A model submarine carries a small fixed plane on each side of its sail, for looks. 2,000 a year are needed, and one shape should serve both sides.
- Datum: the sail's middle plane at its widest station, at the plane's own mid-height; x outboard, y aft.
- The sail is a hollow ABS tower with 2 mm walls and an oval plan. At this height it is 18.6 half wide, 30 long ahead of the datum and 46 behind. Its sides lean in by 4° towards the top.
- Two holes of 2.1 mm pass its wall at y -6 and y 2. The plane is fixed there.
- Nothing may stand out more than 60 mm from the middle plane.
- Water load at 1 m/s is under 0.5 N; hands and pool walls will knock it.
- Fresh or chlorinated water.

One shape for both sides means the plane must work upside down, so its section is symmetrical about the middle plane. That is also the mould's parting plane. ABS bonds well to the ABS tower.

The root is cut to the tower's oval, but upright, since a leaning cut would fit one side only. It follows the tower's width at the plane's lower face; with 4° of lean this leaves a wedge of about 0.3 mm at the top, which glue fills.

Two 2 mm pegs stand 3.3 to 3.7 mm out of the root, enough to pass the 2 mm wall, and two of them fix the angle as well as the place. The blade runs out to x 49 with a chord of 24.5 mm, swept back 4 mm. It thins from about 4 mm to 2.4 mm at the tip, and its trailing edge is left 1.2 mm thick, so that it fills in the mould and survives knocks.

The model, in CadQuery:

```python
"""Sail plane."""

import cadquery as cq

DECK_Z = 53
SAIL_Y = 288
SAIL_TOP = 114
TOWER_FOOT, TOWER_HEAD = (21.5, 33, 54), (17, 29, 42)  # half width, length ahead of and behind SAIL_Y
SAIL_PLANE_Z, SAIL_PLANE_TIP = 93, 49
SAIL_PLANE_Y, SAIL_PLANE_CHORD, SAIL_PLANE_SWEEP, SAIL_PLANE_T = 275, 24.5, 4, (4, 2.4)
SAIL_PEGS, SAIL_PEG_D = (282, 290), 2


def foil(x, nose, chord, thick, tail):
    """A symmetric section along y: an elliptic nose, then straight flanks to a blunt tail."""
    fullest = 0.3 * chord
    return (
        cq.Workplane("YZ", origin=(x, 0, 0))
        .moveTo(nose + fullest, thick / 2)
        .ellipseArc(fullest, thick / 2, 90, 270)
        .lineTo(nose + chord, -tail / 2)
        .lineTo(nose + chord, tail / 2)
        .close()
        .val()
    )


def oval(half, front, rear):
    """A plan outline: two half ellipses."""
    return (
        cq.Workplane("XY")
        .moveTo(-half, 0)
        .ellipseArc(half, front, 180, 360)
        .ellipseArc(half, rear, 0, 180)
        .close()
    )


root = TOWER_HEAD[0] - 1
low = (SAIL_PLANE_Z - SAIL_PLANE_T[0] / 2 - DECK_Z) / (SAIL_TOP - DECK_Z)
half, front, rear = (a + (b - a) * low for a, b in zip(TOWER_FOOT, TOWER_HEAD))

sections = [
    foil(x, SAIL_PLANE_Y - SAIL_Y + sweep, SAIL_PLANE_CHORD, thick, 1.2)
    for x, sweep, thick in zip((root, SAIL_PLANE_TIP), (0, SAIL_PLANE_SWEEP), SAIL_PLANE_T)
]
plane = cq.Workplane(obj=cq.Solid.makeLoft(sections, True))

# the root fits the tower
plane = plane.cut(oval(half, front, rear).extrude(SAIL_PLANE_T[0], both=True))

# pegs
pegs = (
    cq.Workplane("YZ", origin=(root - 1, 0, 0))
    .pushPoints([(y - SAIL_Y, 0) for y in SAIL_PEGS])
    .circle(SAIL_PEG_D / 2)
    .extrude(5)
)

result = plane.union(pegs)
```
